This tub hangs in the top of a docking station and carries two lift-out tanks, 149 × 160 × 205 mm (172 mm over the lids), holding 8 kg of water. Measured from the centre line (x), the side walls' front edges (y, rearward) and the floor (z), the tanks centre on x ±75.5, y 38, with bases at z 348; hose sockets for 14 mm holes lie at x ±35.5 and ±115.5, and a drain at x 0, all at y 83 and with lips 1.5 mm high inside the tub; 250 mm wide shelves support it at z 561.5 in front and z 553.5 behind. Four 2.9 mm tapping screws along y hold it: two into the station's shell at x ±165, z 547, seated at y -12, and two from the rear panel at x ±60, z 543, seated at y 160. A 344 × 223 mm lid turns on 2 mm pins at x ±150, y 153, z 569, and its 5.9 mm tail bead, 10 mm behind the pins, must stop here at 114° against 24 N at the lid's front edge, 210 mm away. Spills must reach the drain; 300,000 are needed yearly.

The tub must hold water, hang from its rim and take the lid's stop load, so I mould it in one piece of ABS, and only the hose sockets need sealing.

- **Tub:** 310 × 176 mm inside at the top, which leaves about 5 mm beside the tanks. Walls are 2 mm with 0.5° of draft.
- **Floor:** eight ribs run front to rear and two across, 12 mm deep, to carry the water. Low ribs inside lift the tanks 3 mm, so spills can flow under them. On a floor level throughout, the drain socket's lip would stand 1.5 mm proud and keep up to nearly 80 ml from the drain. So the floor is sunk 2 mm over a 20 mm circle round the drain, still 2 mm thick, and the lip lies 0.5 mm below the rest. The drain's socket therefore hangs 2 mm lower than the other four.
- **Lid stop:** the tail dips into an 8 mm deep gutter and meets its front wall 9.1 mm below the pins. The force there is 24 × 210/9.1 = 554 N, spread along the bead. Ribs under the flange back up the hinges.
- **Spills:** a 1.7 mm kerb surrounds the flange, and a 12 mm channel drains the gutter into the tub.
- **Hinge lugs:** cored from below; slides form their 2.2 mm holes.

The model, in build123d:

```python
"""Tank well."""

import math
from build123d import *

def polar(radius, angle, about=(0, 0)):
    return about[0] + radius * math.cos(math.radians(angle)), about[1] + radius * math.sin(math.radians(angle))


def pair(x, y):
    """A place and its twin across the centre line."""
    return [(x, y), (-x, y)]


def rise(run, angle):
    return run * math.tan(math.radians(angle))


DRAFT = 0.6
WALL = 2
SIDES = (1, -1)                         # the two sides of the centre line
LARGE = dict(boss=6.4, pilot=2.3, hole=3.2, deep=9)         # tapping screw 2.9 x 9.5
HALF_W = 180.5
SEAM_Y = 128
REAR_Y = 174
TOP_LID_X, TOP_LID_Y, TOP_LID_Z = 172, (-57, 166), 572
HINGE_Y = 153
HINGE_Z = 569
HINGE_X = 150
HINGE_W = 12
HINGE_D = 2
LID_OPEN = 114
BEAD_Y, BEAD_D, GUTTER_DEEP, GUTTER_DRAIN = 163, 5.9, 8, 12     # the lid's tail ends in a bead, which dips into a gutter of the tank well and stops at its front wall
TUB_X, TUB_Y, TUB_Z, TUB_RIM = 155, (-48, 128), 345, 561.5
TANK_AT = pair(75.5, 38)
TANK_Z = 348
TANK_PORTS = pair(40, 45)
WELL_DRAIN = (0, 83)
SINK_D, SINK_DEEP = 20, 2       # the floor is sunk round the drain, so that the lip of its socket lies below the rest
KERB_H = 1.7
WELL_SCREWS, WELL_SEAT = pair(165, 547), -12        # tank well to shell
PANEL_SCREWS, PANEL_SEAT = pair(60, 543), 160       # rear panel to tank well


def disc(d, at=(0, 0)):
    return Face(Wire.make_circle(d / 2, Plane(origin=(*at, 0))))


def discs(d, places):
    return [disc(d, at) for at in places]


def outline(*corners):
    """Straight sides through corners (x, y), or (x, y, radius) where one is rounded."""
    face = Face(Wire.make_polygon([c[:2] for c in corners]))
    for corner in (c for c in corners if len(c) > 2 and c[2]):
        face = face.fillet_2d(corner[2], [face.vertices().sort_by_distance(corner[:2])[0]])
    return face if face.normal_at().Z > 0 else -face


def rect(xs, ys, r=0):
    return outline((xs[0], ys[0], r), (xs[1], ys[0], r), (xs[1], ys[1], r), (xs[0], ys[1], r))


def span(middle, size):
    return middle - size / 2, middle + size / 2


def wider(ends, by):
    return min(ends) - by, max(ends) + by


def oblong(w, h, at=(0, 0), r=0):
    return rect(span(at[0], w), span(at[1], h), r)


def both_sides(face):
    return [face, -face.mirror(Plane.YZ)]


def drawn(sketch, start, end, along="Z", draft=DRAFT):
    plane, sense = {"X": (Plane.YZ, 1), "Y": (Plane.XZ, -1), "Z": (Plane.XY, 1)}[along]
    base, way = plane.offset(sense * start), plane.z_dir * math.copysign(1, sense * (end - start))
    solids = []
    for face in (f for s in (sketch if isinstance(sketch, list) else [sketch]) for f in s.faces()):
        prism = extrude(base * face, abs(end - start), dir=way, mode=Mode.PRIVATE).solid()
        walls = [f for f in prism.faces() if abs(f.normal_at().dot(way)) < 0.5]
        solids.append(prism.draft(walls, Plane(base.origin, z_dir=way), draft) if draft else prism)
    return solids


def pad(sketch, start, end, along="Z", draft=DRAFT):
    add(drawn(sketch, start, end, along, draft))


def pocket(sketch, start, end, along="Z", draft=DRAFT):
    add(drawn(sketch, start, end, along, draft), mode=Mode.SUBTRACT)


def cup(sketch, start, end, radius, draft=DRAFT, mode=Mode.ADD):
    """A pad or pocket along Z whose far edge is rounded."""
    solid = drawn(sketch, start, end, draft=draft)[0]
    add(solid.fillet(radius, solid.faces().sort_by(Axis.Z)[-(end > start)].edges()), mode=mode)


def plate(sketch, start, end, along="Z"):
    pad(sketch, start, end, along, 0)


def pierce(sketch, start, end, along="Z"):
    pocket(sketch, start, end, along, 0)


def rib_roots(part, z):
    """The edges where ribs or walls stand on a floor at this height."""
    floors = sorted((f for f in part.faces().filter_by(Plane.XY) if abs(f.center().Z - z) < 0.01), key=lambda f: f.bounding_box().diagonal)
    return [edge for face in floors for edge in face.edges() if edge not in floors[-1].outer_wire().edges()]


def top_lid_outline(more=0.0):
    (front, rear), x = wider(TOP_LID_Y, more), TOP_LID_X + more
    return outline((x - 1.3, front, 37 + more), (x, SEAM_Y), (x - 0.5, rear, 10 + more), (0.5 - x, rear, 10 + more), (-x, SEAM_Y), (1.3 - x, front, 37 + more))


PORTS = [(x + u, y + v) for x, y in TANK_AT for u, v in TANK_PORTS]


def gutter_outline(more=0.0):
    """The gutter under the lid's tail, inside the kerb, and the channel that drains it into the well."""
    y, z = polar(BEAD_Y - HINGE_Y, -LID_OPEN, (HINGE_Y, HINGE_Z))
    stop = y - BEAD_D / 2 - rise(TUB_RIM + WALL - z, DRAFT)
    return (top_lid_outline(min(1.5 + more, 3)) & rect((-HALF_W, HALF_W), (stop - more, REAR_Y))) + rect(span(0, GUTTER_DRAIN + 2 * more), (TUB_Y[1] - 3, HINGE_Y))


floor, rear = TUB_RIM + WALL - GUTTER_DEEP, TOP_LID_Y[1]
with BuildPart() as well:
    cup(rect(wider((-TUB_X, TUB_X), WALL), wider(TUB_Y, WALL), 20), TUB_RIM, TUB_Z - WALL, 1.5 * WALL, 0.5)
    plate(top_lid_outline(3), TUB_RIM, TUB_RIM + WALL)
    fillet(well.faces().filter_by(Plane.XY).sort_by(Axis.Z)[1].inner_wires()[0].edges(), WALL / 2)
    cup(gutter_outline(WALL), TUB_RIM, floor - WALL, WALL)
    fillet(well.edges(Select.LAST).filter_by(Axis.X).filter_by_position(Axis.Z, TUB_RIM - 0.1, TUB_RIM + 0.1).filter_by_position(Axis.Y, TUB_Y[1] + 10, HINGE_Y), WALL / 2)
    plate(top_lid_outline(3) - top_lid_outline(1.5), TUB_RIM + WALL, TUB_RIM + WALL + KERB_H)       # outside the lid's gap: spills run into the well and down its drain
    (x, z), seat = WELL_SCREWS[0], WELL_SEAT - rise(TUB_RIM - WELL_SCREWS[0][1], 0.5)
    pad(both_sides(rect((TUB_X + 1, x + 6), (seat, seat + WALL + 0.26))), TUB_RIM, z - 4, draft=0.5)        # forked lugs for the screws into the shell
    pocket(both_sides(oblong(LARGE["hole"], 8, (x, WELL_SEAT))), z - 4, z + LARGE["hole"] / 2)
    pad([rect(span(x, LARGE["boss"]), (PANEL_SEAT - 10, PANEL_SEAT + 0.1)) for x, _ in PANEL_SCREWS], TUB_RIM, PANEL_SCREWS[0][1] - 3.2, draft=0.5)
    pierce(discs(LARGE["pilot"], PANEL_SCREWS), PANEL_SEAT + 1, PANEL_SEAT - 8.5, "Y")
    pad([rect(span(x, 1.8), (TUB_Y[1] + 1, PANEL_SEAT - 9)) for x in (-110, PANEL_SCREWS[1][0], PANEL_SCREWS[0][0], 110)], TUB_RIM, TUB_RIM - 25, draft=0.5)      # ribs under the flange and the floor carry 8 kg of water
    pad([rect(span(side * HINGE_X + way * (HINGE_W - WALL) / 2, 1.8), (TUB_Y[1] - 14, rear)) for side in SIDES for way in SIDES], TUB_RIM, TUB_RIM - 25, draft=0.5)       # and these the hinges
    fillet([edge for edge in well.edges(Select.NEW) if not HINGE_X < abs(edge.center().X) < TUB_X + 0.4], WALL / 3)      # but for the wedge at the tub's corner
    pad([rect(span(side * x, 1.8), wider(TUB_Y, -4)) for x in (15, 55, 95, 135) for side in SIDES] + [oblong(270, 1.8, (0, y)) for y in (sum(TUB_Y) / 2, TUB_Y[1] - 14)], TUB_Z - WALL, TUB_Z - 14)
    pad(disc(6.4, (0, sum(TUB_Y) / 2)), TUB_Z - WALL, TUB_Z - 14)      # stub of the sprue
    fillet(rib_roots(well, TUB_Z - WALL), WALL / 3)
    cup(rect((-TUB_X, TUB_X), TUB_Y, 18), TUB_RIM + WALL, TUB_Z, WALL / 2, 0.5, Mode.SUBTRACT)
    cup(gutter_outline(), TUB_RIM + WALL, floor, WALL / 2, mode=Mode.SUBTRACT)
    pad([rect(span(x, 1.6), (TUB_Y[0] + 10, TUB_Y[1] - 60)) for x in (-125, -25, 25, 125)] + [oblong(60, 1.6, (x, TUB_Y[1] - 18)) for x, _ in TANK_AT], TUB_Z, TANK_Z)      # the tanks stand on these
    fillet(rib_roots(well, TUB_Z), WALL / 3)
    plate([oblong(22, 6, (x, TOP_LID_Y[0] + 3)) for x in (-90, 90)], TUB_RIM + WALL, HINGE_Z - 3)      # the lid rests on these
    with BuildPart():       # the hinge's lugs fill the notches of the lid's tail, and are cored from below
        kerb, top = TUB_RIM + WALL + KERB_H, HINGE_Z + 2.5
        lug = outline((HINGE_Y - 3.2, floor), (rear + 2, floor), (rear + 2, kerb), (rear, kerb), (rear - 0.1, top, 2), (HINGE_Y, top), (HINGE_Y - 2.9, HINGE_Z))
        plate(lug + disc(5.7, (HINGE_Y, HINGE_Z)), -200, 200, "X")
        add(drawn([oblong(HINGE_W, 40, (x, HINGE_Y)) for x in (HINGE_X, -HINGE_X)], floor, TOP_LID_Z + 1), mode=Mode.INTERSECT)
    pocket(both_sides(rect(span(HINGE_X, HINGE_W - 2 * WALL), (HINGE_Y + 3, rear - WALL), 1)), floor - WALL, top - WALL)
    pierce(disc(HINGE_D + 0.2, (HINGE_Y, HINGE_Z)), -200, 200, "X")
    pad(disc(SINK_D + 2 * WALL, WELL_DRAIN), TUB_Z - WALL, TUB_Z - WALL - SINK_DEEP)
    pocket(disc(SINK_D, WELL_DRAIN), TUB_Z, TUB_Z - SINK_DEEP)
    pierce(discs(14, [*PORTS, WELL_DRAIN]), TUB_Z - WALL - SINK_DEEP, TUB_Z)

result = well.part
```
